Please design the floor of the left front corner box on a field robot. It closes the box's underside ahead of a steering column and keeps thrown mud out.

Datum: the steering axis, x toward the robot's middle, y forward, heights from the ground. The box's front is 2 mm steel. Its inner face is flat at y = 158 from x = 165 to 283, then curves back outboard with a radius of 428 about x = 165, y = -270. Its inboard flank has its inner face at x = 283. The front's lower edge is at height 752.

A stop post sweeps a radius of 108 round the axis, between heights 703 and 785. Below 703 the fork sweeps a radius of 154. Leave at least 10 mm to both. A cable clamp on the fork's rear edge stands up to height 723. It comes forward to y = 97 at full lock, and to 110 at the steering's stops. Provide for two 4.8 mm tapping screws from the front at height 742, x = 146 and 168. No load but mud and stones. Twenty a year.

The stop post passes at the floor's own height, so the floor can't run back under the whole box. It ends in a fold whose rear face is at y = 120, 12 mm clear of the post's sweep. What remains is a strip 38 mm deep behind the flat front, tapering to nothing along the curve. Behind the fold the box stays open, so the floor stops only the mud that comes up ahead of it; what the wheel throws up behind it still gets in. To keep that out too, the fork must carry a mudguard over the tyre, which turns with the wheel, stays below height 703 and leaves room for the clamp's cables.

It is cut by laser from 2 mm DC01, which welds to the box's steel front. The rear edge folds down into a 34 mm chin, 278 mm long. The chin stiffens the free edge. It ends at height 720, 17 mm above the fork that swings below it. The fork's cable clamp rises 3 mm past the chin's foot, but stays about 10 mm behind it even at the stops.

The chin also takes the two screws, in 3.8 mm pilots cut in the flat. They lie 12 mm below the floor's top, far enough from the bend to stay round.

CAD program (CadQuery, mm):

```python
"""Left box floor. x = 0 is the robot's middle and -y is forward; the steering axis stands at x = -965, y = -1700.
z = 0 is the floor's top, at height 754. The sizes are those of the right floor, which is then mirrored."""

import math
import cadquery as cq

WHEELBASE = 3400
FLANGE_PCD = 186
STOP_PIN_D = 30
SKIN_T = 2
NOSE_W = 1360
BOX_Y = -1860
BOX_Z = (752, 1278)
BOX_FLAT_X = 800
BOX_R = 430
BOX_CHIN_X, BOX_CHIN, CHIN_SCREWS, CHIN_CLEAR = 960, 34, [(797, 742), (819, 742)], 12
BOX_CHIN_Y = -WHEELBASE / 2 - (FLANGE_PCD + STOP_PIN_D) / 2 - CHIN_CLEAR  # ahead of the sweep of the fork's stop pin
PILOT = 3.8  # for 4.8 tapping screws

BOX_X = NOSE_W / 2
BOX_FLOOR_Z = BOX_Z[0] + SKIN_T
BOX_CENTRE = (BOX_FLAT_X, BOX_Y + BOX_R)

x = BOX_X + SKIN_T
y = BOX_CHIN_Y - 2 * SKIN_T
front = BOX_Y + SKIN_T
arc_end = BOX_CENTRE[0] + math.sqrt((BOX_R - SKIN_T) ** 2 - (y - BOX_CENTRE[1]) ** 2)

# The room inside the curved front, as far back as the chin
floor = (
    cq.Workplane("XY")
    .moveTo(x, y)
    .lineTo(x, BOX_Y + 6)
    .lineTo(x + 4 - SKIN_T * 4 / 6, front)
    .lineTo(BOX_FLAT_X, front)
    .tangentArcPoint((arc_end, y), relative=False)
    .close()
    .extrude(-SKIN_T)
)

# The back edge is folded down by 90 degrees
t = SKIN_T
flange = (
    cq.Workplane("YZ", origin=(x, y, 0))
    .moveTo(-t, 0)
    .lineTo(0, 0)
    .tangentArcPoint((2 * t, -2 * t), relative=False)
    .lineTo(2 * t, -BOX_CHIN)
    .lineTo(t, -BOX_CHIN)
    .lineTo(t, -2 * t)
    .tangentArcPoint((0, -t), relative=False)
    .lineTo(-t, -t)
    .close()
    .extrude(BOX_CHIN_X - x)
)

screw_holes = (
    cq.Workplane("XZ", origin=(0, BOX_CHIN_Y, 0))
    .pushPoints([(sx, sz - BOX_FLOOR_Z) for sx, sz in CHIN_SCREWS])
    .circle(PILOT / 2)
    .extrude(2 * SKIN_T)
)

result = floor.union(flange).cut(screw_holes).mirror("YZ")
```
